At the top of a sloping boom a level cross tube, the head, holds the fixed pin of a linkage rod. Please design what joins head and boom.

Datum: the head's lower front edge, above the boom's centre line. x runs along the head, y to the rear.
- Boom: 200 x 180 x 6 tube rising at 36°, cut level at the top. Its mouth covers x -90 to 90 and y 7 to 347, and must be closed.
- Head: 150 x 150 x 5 tube with end caps, x -1,100 to 95, y 0 to 150.
- Two 12 mm lugs at x -560 and -480 stand against the head's rear face and need footing behind it. They hold the pin at y 245, 17 above the head's underside.

The rod pushes or pulls with up to 1.6 kN. Hoses may later be tied along the rear of the head's long side. Twelve a year, indoors.

One flat plate can do all three jobs: cap the boom, seat the head and carry the lugs' feet. I cut it by laser from 8 mm S235, which welds to the tubes around it.

The outline is an L. The short leg is 196 wide and 365 deep, so it overlaps the boom's mouth by 7 at the front, 8 at each side and about 18 at the rear. That leaves a ledge for the weld all round.

The long leg follows the head to x -1,100 and is 195 deep. The 45 behind the head is the lugs' footing, so their load goes into the plate as well as into the head's 5 mm wall.

Eight 11 mm holes at 62.5 pitch, 18 from the rear edge, take hose ties. A 30 mm hole over the boom's mouth is covered by the head, which lies on it.

The model, in CadQuery:

```python
"""Head plate. Lies under the head and caps the boom; the origin is under the head's front edge, over the boom."""

import cadquery as cq

CLEAR = {4: 4.5, 6: 6.6, 8: 9, 10: 11, 12: 13.5, 16: 17.5, 20: 22, 24: 26}  # ISO 273 clearance holes
BAR_PITCH = 625
HOLE_PITCH = BAR_PITCH / 10
BOOM_X = 2250
BOOM_TUBE = (200, 180, 6)
HEAD = (150, 150, 5)
HEAD_X = (1155, 2340)
HEAD_CAP_T = 5
HEAD_PLATE_T = 8
HEAD_LIP = 45
HEAD_SEAT = 365

left, right, seat = HEAD_X[0] - HEAD_CAP_T - BOOM_X, BOOM_TUBE[1] / 2 + 8, HEAD[0] + HEAD_LIP
plate = (
    cq.Workplane("XY")
    .polyline([(left, 0), (right, 0), (right, HEAD_SEAT), (-right, HEAD_SEAT), (-right, seat), (left, seat)])
    .close()
    .extrude(HEAD_PLATE_T)
    .faces(">Z")
    .workplane(origin=(0, 0, 0))
    .pushPoints([(left + HOLE_PITCH / 2 + i * HOLE_PITCH, seat - 18) for i in range(8)])
    .hole(CLEAR[10])  # for hose ties
    .pushPoints([(0, HEAD[0] / 2)])
    .hole(30)  # vent
)

result = plate
```
